- Closes the outer side of an omni wheel, so that gravel doesn't lodge in the hollow wheel body.
- Datum: the wheel's flat outer face and its axis.
- Hollows in that face reach out to 62 mm diameter.
- Free-turning rubber rollers surround it: their nearest point is at radius 35.8 level with the face, and 37.3 at 2 mm out.
- Three M3 x 35 screws on a 35 mm circle clamp it, each with a 0.5 mm lock washer. Behind the face they pass 24.8 mm of wheel, then a flange tapped 7 mm deep.
- No shaft comes through.
- Indoors, with grit and knocks; four a year.

This is a plain cover that also sits under three screw heads, so it is a flat disc printed solid in PETG; a sparse filling would creep under the clamping.

The diameter is 70 mm. That overlaps the hollows by 4 mm all round and stays 0.8 mm clear of the rollers.

At 2 mm thick, the screw has 35 - 0.5 - 2 - 24.8 = 7.7 mm left, which fills the whole 7 mm thread. A 3 mm cap would begin to lose thread. The centre stays closed, and the three holes are 3.4 mm. The outer rim has a 0.4 mm chamfer, which faces up in printing, so the disc needs no support.

The part in build123d (millimetres):

```python
"""Outer cap."""

from build123d import *

UP = (Align.CENTER, Align.CENTER, Align.MIN)
CLEAR = {2: 2.4, 3: 3.4, 4: 4.5, 5: 5.5}  # clearance holes, ISO 273 medium
LEAD_IN = 0.4
CAP_T = 2
CAP_D = 70
WHEEL_BOLTS, WHEEL_PCD = 3, 35
bore = 0

with BuildPart() as cap:
    Cylinder(CAP_D / 2, CAP_T, align=UP)
    if bore:
        Hole(bore / 2)
    chamfer(cap.edges().group_by(Axis.Z)[-1], LEAD_IN)
    with PolarLocations(WHEEL_PCD / 2, WHEEL_BOLTS):
        Hole(CLEAR[3] / 2)

result = cap.part
```
